The wrist drive of a camera arm sits inside a drum, and its motor needs a home between reducer and brake.

Depths count from a shoulder in the drum, positive toward the brake. The drum is 73 mm in bore before the shoulder and 60.4 behind it. The reducer's 73 mm flange faces us at -3 and has a 30 mm centring bore. Six M2.5 screws on a 66 mm circle pass from it into the shoulder.

The frameless stator is 50 mm outside, from 4.5 to 10.5. Its winding, 45 mm across, reaches from 3.2 to 13, and the 2.4 mm lead leaves sideways at 11.8, with the thermistor's 1 mm pair beside it. The rotor's bearing, 15 × 24 × 5, lies from -2 to 3, and the reducer pushes it both ways. The brake, 60 mm across, mounts at 14 with four M2 screws on a 55 mm circle.

Torque through the flange peaks at 28 N m. Quantity: 60 a year.

Stator, bearing and reducer must share one axis, so this is a turned part in 6061. Stator bore, bearing seat and the flange's rim, which centres it in the drum, are cut in one chucking; the spigot for the reducer follows.

A flange of 73 × 3 mm fills the gap between shoulder and reducer. The six screws clamp through it, so the 28 N m goes from reducer to drum and not through the thin barrel. The barrel is 60 mm outside and 50.05 inside. Its 5 mm wall just takes the M2 threads for the brake.

The stator is glued in against a step. Beyond that a 47 mm recess clears its winding. The bearing seat is 24.02 mm and ends at a lip of 21 mm bore. A plain shoulder would hold the bearing in one direction only, so retaining compound takes the thrust that pulls it away.

For the lead I mill a slot 5 wide and 4.5 deep through the wall. It is open at the mouth, so the stator slides in with its lead attached.

CAD program (FreeCAD, mm):

```python
"""Wrist housing. The drum's shoulder lies at z = -32 and the brake toward -z, so z = -32 - depth."""

import math
import FreeCAD as App
import Part
from FreeCAD import Vector

PLAY = 0.05  # off a spigot, or a seat that is glued
BONDED = 0.02  # on the seat of an outer ring that goes in with retaining compound
WRIST_PCD = 66
WRIST_BRAKE_PCD = 55
PITCH = {2: 0.4, 2.5: 0.45, 3: 0.5, 4: 0.7, 5: 0.8, 6: 1, 8: 1.25}  # ISO metric coarse
CLEAR = {2: 2.4, 2.5: 2.9, 3: 3.4, 4: 4.5, 5: 5.5, 6: 6.6, 8: 9}  # ISO 273 medium


def polar(r, angle):
    return r * math.cos(math.radians(angle)), r * math.sin(math.radians(angle))


def circle_of(pcd, count, start=0):
    return [polar(pcd / 2, start + 360 * k / count) for k in range(count)]


def turned(profile):
    """Revolves (diameter, z) corners about z; a third number chamfers that corner."""
    corner, points = [Vector(p[0] / 2, 0, p[1]) for p in profile], []
    for k, p in enumerate(profile):
        near = (corner[k - 1], corner[(k + 1) % len(corner)])
        points += [corner[k] + (q - corner[k]).normalize() * p[2] for q in near] if len(p) > 2 else [corner[k]]
    face = Part.Face(Part.makePolygon(points + points[:1]))
    return face.revolve(Vector(0, 0, 0), Vector(0, 0, 1), 360)


def drilled(points, z, d, depth):
    """Holes that go down from z."""
    return [Part.makeCylinder(d / 2, depth, Vector(x, y, z - depth)) for x, y in points]


def tapped(points, z, d, depth):
    """Thread at its major diameter, up from z; it is drilled three pitches deeper."""
    core = d - PITCH[d]
    holes = []
    for x, y in points:
        thread = Part.makeCylinder(d / 2, depth, Vector(x, y, z))
        drill = Part.makeCylinder(core / 2, depth + 3 * PITCH[d], Vector(x, y, z))
        holes.append(thread.fuse(drill))
    return holes


WRIST_FLANGE = -32  # the shoulder in the drum that the wrist drive stops on
WRIST_SCREWS = circle_of(WRIST_PCD, 6, 30)
WRIST_BRAKE_SCREWS = circle_of(WRIST_BRAKE_PCD, 4, 45)
WRIST_JOIN, WRIST_BRAKE_Z = WRIST_FLANGE + 3, (-52, -46)
WRIST_STACK = (-42.5, -36.5)
WINDING_D = 45
LEAD_SLOT_W = 5
LEAD_SLOT_DEPTH = 4.5

bore = 50 + PLAY
part = turned([
    (21, WRIST_JOIN + 1), (30 - PLAY, WRIST_JOIN + 1, 0.3), (30 - PLAY, WRIST_JOIN), (73 - PLAY, WRIST_JOIN), (73 - PLAY, WRIST_FLANGE, 0.3), (60, WRIST_FLANGE),
    (60, WRIST_BRAKE_Z[1], 0.3), (bore, WRIST_BRAKE_Z[1], 0.3), (bore, WRIST_STACK[1]), (WINDING_D + 2, WRIST_STACK[1]), (WINDING_D + 2, -34.5),
    (24 + BONDED, -34.5, 0.3), (24 + BONDED, -30), (21, -30),
])  # 6802 seat; the bond takes the reducer's thrust that pulls the bearing away from the lip
part = part.cut(drilled(WRIST_SCREWS, WRIST_JOIN, CLEAR[2.5], 3))
part = part.cut(tapped(WRIST_BRAKE_SCREWS, WRIST_BRAKE_Z[1], 2, 5))
lead_slot = Part.makeBox(35 - 21, LEAD_SLOT_W, LEAD_SLOT_DEPTH, Vector(-35, -LEAD_SLOT_W / 2, WRIST_BRAKE_Z[1]))
part = part.cut(lead_slot)  # open to the mouth, so the stator slides in with its lead

result = part
Part.show(result)
```
